- Closes part of an unused window in the touch guard of a 690 V distribution box, until a device is fitted there.
- Window: 196 mm high, in flat sheet 3 ±0.3 mm thick. Strips stand side by side, 54.6 mm of width for each.
- Devices come in steps of 18 mm, so the installer must be able to narrow a strip by hand.
- It goes in and out from the front; a flat screwdriver is allowed for removal.
- A hand may press 100 N on its middle. Live screw heads can lie 13.5 mm behind the sheet's front face, and nothing may reach further back.
- Indoors, up to 40 °C outside the box. 8,000 a year.

A flat plate would fail here: 54 x 2 mm has almost no stiffness over 196 mm. The room is free to 13.5 mm behind the sheet's front face, so I put nine webs there, three to a rib, 1.3 mm thick and 10 mm deep. With the face they give about 2,800 mm⁴. With 40 °C outside, it can reach about 65 °C in the box, where PC-ABS keeps some 2,000 N/mm²: 100 N in the middle then sinks the strip 100 x 196³ / (48 x 2,000 x 2,800) = 2.8 mm, and the webs reach 12.8 mm. Six webs 11 mm deep would do only in a cool strip: in a warm one they sink 2.9 mm and reach 13.9 mm, 0.4 mm too far and onto a live screw head.

A narrowed strip misses this need. If all 100 N fall on it, two ribs sink 4.2 mm and reach 14.2 mm, and a single one sinks 8.4 mm and reaches 18.4 mm. So a narrowed strip may stand only where no live screw head lies behind it.

It is moulded in PC-ABS V0. The face is 54 x 201 mm and laps the window 2.5 mm at each end. Three bevelled ribs of 18 mm stand on a 1 mm skin, which breaks between them.

Three hooks with 1.6 mm barbs go behind the upper edge. The strip then swings home, and one spring clip, 8 mm wide in its own notch, snaps behind the lower edge. The hooks leave 3.4 mm for the thickest sheet, and the sloping back of the clip's barb takes up play on thinner ones down to 3 mm; a 2.7 mm sheet keeps 0.3 mm. Lugs at the lower edge keep the strip straight.

Two reliefs under the face, 3.5 mm wide and 0.6 mm deep, admit a 0.5 x 3 mm screwdriver. They lie at the lower edge, one on each side of the clip's notch, where even a strip narrowed to its middle rib keeps them. They take only the outer 1.5 mm of the lap, so that such a strip still bears on the sheet with the inner 1 mm. At the upper edge they would free nothing: the hooks hold there by 1.5 mm, and the lugs let the strip drop only 0.3 mm. The back of the clip's barb slopes at 45° over its full 1.1 mm, so that it lets go when pried; a square one would hold.

The model, in CadQuery:

```python
"""Blanking strip."""

import cadquery as cq

DRAFT = 0.5
GUARD_T = 3
SHEET_TOLERANCE = 0.3  # of the guard's thickness, as supplied
GUARD_GROOVE = GUARD_T + SHEET_TOLERANCE + 0.1  # between a strip and its hooks' barbs
FIELD_HALF = 98
STRIP_RIB = 18
STRIP_HALF = 100.5
STRIP_T = 2
RELIEF_W, RELIEF_REACH, RELIEF_DEPTH = 3.5, 1.5, 0.6  # for a 0.5 x 3 screwdriver
CLIP_W, CLIP_NOTCH_W, CLIP_NOTCH_DEPTH = 8, 11, 3.8
CLIP_DEPTH, CLIP_T, CLIP_BARB = 13, 1.5, 1.1
STRIP_HOOK_DEPTH = 7
STRIP_LUG_W = 14
STRIP_LUG_T = 1.5
STRIP_BARB = 1.6
STRIP_WEB_X, STRIP_WEB_T, STRIP_WEB_H, STRIP_WEB_HALF, STRIP_PLAY = 5, 1.3, 10, 90, 0.2

ribs = (-STRIP_RIB, 0, STRIP_RIB)

edge, lug = FIELD_HALF - 0.1, STRIP_LUG_W / 2
# The hooks' barbs pass behind the thickest sheet. The clip's has a 45° back, which takes up the play on sheets down to GUARD_T and lets go when pried
clip_barb = [(-CLIP_BARB, -GUARD_T - CLIP_BARB - 0.5), (-CLIP_BARB, -GUARD_T - CLIP_BARB), (0, -GUARD_T)]
hook_barb = [(-STRIP_BARB, -GUARD_GROOVE - 1), (-STRIP_BARB, -GUARD_GROOVE), (0, -GUARD_GROOVE)]
# Sections, inward from the field's edge
clip = [(CLIP_NOTCH_DEPTH, 0), (CLIP_NOTCH_DEPTH + CLIP_T, 0), (CLIP_NOTCH_DEPTH + CLIP_T - 0.2, -CLIP_DEPTH), (0.3, -CLIP_DEPTH), (0.1, -STRIP_HOOK_DEPTH), *clip_barb,
        (0, 0.5), (CLIP_T, 0.5), (CLIP_T + 0.3, CLIP_T - CLIP_DEPTH), (CLIP_NOTCH_DEPTH - 0.2, CLIP_T - CLIP_DEPTH)]
hook = [(0, 0), (STRIP_LUG_T, 0), (STRIP_LUG_T - 0.1, -STRIP_HOOK_DEPTH), (0.4, -STRIP_HOOK_DEPTH), *hook_barb]
bow = (
    cq.Workplane("YZ", origin=(-CLIP_W / 2, 0, 0))
    .polyline([(y - edge, z) for y, z in clip])
    .close()
    .extrude(CLIP_W)
)
bow = bow.edges("|X").edges(">>Z[1]").fillet(0.8)
bow = bow.edges("|X").edges("<Z").fillet(0.8 + CLIP_T)

# Bevelled rib; the strip breaks to width between two of them
rib = (
    cq.Workplane("XY")
    .box(STRIP_RIB, 2 * STRIP_HALF, STRIP_T, centered=(True, True, False))
    .faces(">Z")
    .edges()
    .chamfer(STRIP_T / 2)
)
strip = rib.union(rib.translate((ribs[0], 0, 0))).union(rib.translate((ribs[-1], 0, 0)))

for x in ribs:
    # Hook above, and below a lug that keeps the strips in line
    strip = strip.union(
        cq.Workplane("YZ", origin=(x - lug, 0, 0))
        .polyline([(edge - y, z) for y, z in hook])
        .close()
        .extrude(STRIP_LUG_W)
    )
    strip = strip.union(
        cq.Workplane("XY", origin=(x, STRIP_PLAY - edge + STRIP_LUG_T / 2, 0))
        .rect(STRIP_LUG_W, STRIP_LUG_T)
        .extrude(-GUARD_T)
    )
    # Three webs stiffen it against a hand
    for dx in (-STRIP_WEB_X, 0, STRIP_WEB_X):
        strip = strip.union(
            cq.Workplane("YX", origin=(x + dx, 0, 0))
            .rect(2 * STRIP_WEB_HALF, STRIP_WEB_T)
            .extrude(STRIP_WEB_H, taper=DRAFT)
        )

# Reliefs for a screwdriver, parted by the clip's notch; the rest of the lap bears on the sheet
strip = strip.cut(
    cq.Workplane("XY", origin=(0, RELIEF_REACH / 2 - STRIP_HALF, 0))
    .rect(CLIP_NOTCH_W + 2 * RELIEF_W, RELIEF_REACH)
    .extrude(RELIEF_DEPTH)
)

# Spring clip in its notch
notch_end = CLIP_NOTCH_DEPTH - edge
strip = strip.cut(
    cq.Workplane("XY", origin=(0, (notch_end - STRIP_HALF) / 2, -GUARD_T))
    .rect(CLIP_NOTCH_W, notch_end + STRIP_HALF)
    .extrude(GUARD_T + STRIP_T)
)
strip = strip.union(bow)

result = strip
```
